Three hardened rods, 8 mm across, slide up and down through a robot's head. Design the piece that ties their lower ends together and holds the tool spindle's bearing.

From the spindle's axis the rods stand at (35, 0) and (−28, ±28) mm. Each has an M4 thread in its end. The bearing is 17 x 35 x 10 mm, goes in from above and sits flush with your top face. A ring 49.6 mm across covers it, held by three M3 screws on a 41.5 mm circle. The tool's nose, 25 mm across, hangs from the spindle below the bearing.

A jammed tool pushes the spindle up with 600 N; in normal work it pulls sideways with 100 N, 54 mm below your top face. Light hose holders need two M3 threads on each long flank. The part moves with every pick, so keep it light. 300 a year.

The part moves with every pick, so it is aluminium 6061-T6, and the outline keeps only what the holes need: a triangle drawn round the three rods with a radius of 6.5 mm, and a 49 mm round in the middle for the bearing.

The thickness is 18 mm. The rods stand 12 mm deep in 8.02 mm bores, and M4 screws pull them down onto the 6 mm left below. The bearing's seat is 10 mm deep. Under it a 28 mm hole passes the nose and leaves a 3.5 mm ledge for the outer ring.

An upward push goes into the cover ring, 600 / 3 = 200 N per M3 screw. The threads are 8 mm deep, in the 7 mm wall round the seat. From there it passes into the rods' ends.

The yoke is milled from flat bar with the seats bored from above, cross-drilled in a jig for the hose holders, and clear-anodised.

CAD program (CadQuery, mm):

```python
"""Lower yoke. Its underside lies at z = 0 and its top face at z = 18; the spindle's axis is the z axis."""

import math
import cadquery as cq

EDGE = 0.5  # chamfer of the outline's edges and the bores' mouths; all other edges are broken by hand and drawn sharp
SEAT = 0.01  # a bearing's seats, k5 and M6, are so much tighter than its nominal sizes
DOWN = (0, 0, -1)
PITCH = {3: 0.5}
CLEAR = {4: 4.5}
CORNER = 6.5  # fillets where the bearing's round meets the long flanks
BEARINGS = {"6003": (17, 35, 10)}  # ISO 15
IN = {n: size[1] - SEAT for n, size in BEARINGS.items()}

ROD_D, YOKE_H, YOKE_R, ROD_IN = 8, 18, 6.5, 12
RODS = [(35, 0), (-28, 28), (-28, -28)]  # from the spindle
YOKE_BULGE_R = 24.5
RETAINER_CIRCLE = 41.5
FLANK = cq.Vector(RODS[0][0] - RODS[1][0], RODS[0][1] - RODS[1][1]).normalized()
YOKE_SIDE_HOLES = [((RODS[1][0] + s * FLANK.x - YOKE_R * FLANK.y, side * (RODS[1][1] + s * FLANK.y + YOKE_R * FLANK.x), 6),
                    (FLANK.y, -side * FLANK.x, 0)) for side in (1, -1) for s in (7.5, 17)]  # for hose holders
RETAINER_HOLES = [((RETAINER_CIRCLE / 2 * math.cos(math.radians(a)), RETAINER_CIRCLE / 2 * math.sin(math.radians(a)), YOKE_H), DOWN)
                  for a in (60, 180, 300)]


def tapped(d, depth):
    """A tapped hole's tool, from its mouth at the origin along +z."""
    core = round(d - PITCH[d] + 0.01, 1) / 2
    core_depth = depth + 2 * PITCH[d]
    tip = core_depth + core * math.tan(math.radians(20))
    return (
        cq.Workplane("XZ")
        .polyline([(0, 0), (d / 2, 0), (d / 2, depth), (core, depth), (core, core_depth), (0, tip)])
        .close()
        .revolve(360, (0, 0), (0, 1))
        .val()
    )


def drill(body, tool, holes):
    """Cuts the tool from the body at each (point, way)."""
    for point, way in holes:
        body = body.cut(cq.Workplane(obj=tool.moved(cq.Location(cq.Plane(point, normal=way)))))
    return body


# outline
part = (
    cq.Workplane("XY")
    .polyline(RODS)
    .close()
    .offset2D(YOKE_R)
    .extrude(YOKE_H)
    .union(cq.Workplane("XY").circle(YOKE_BULGE_R).extrude(YOKE_H))
)
part = (
    part.edges("|Z")
    .filter(lambda e: abs(math.hypot(e.Center().x, e.Center().y) - YOKE_BULGE_R) < 1e-4)
    .fillet(CORNER)
)
part = part.faces("<Z").edges().chamfer(EDGE)

# bearing's seat and rods' bores
part = (
    part.faces(">Z")
    .workplane(origin=(0, 0, YOKE_H))
    .cboreHole(28, IN["6003"], 10)
    .pushPoints(RODS)
    .cboreHole(CLEAR[4], ROD_D + 0.02, ROD_IN)
)
part = part.faces(">Z").edges().chamfer(EDGE)
part = part.edges(
    cq.selectors.BoxSelector((-15, -15, YOKE_H - 10.1), (15, 15, YOKE_H - 9.9), boundingbox=True)
).chamfer(EDGE)

# tapped holes
part = drill(part, tapped(3, 8), RETAINER_HOLES)
part = drill(part, tapped(3, 4), YOKE_SIDE_HOLES)

result = part
```
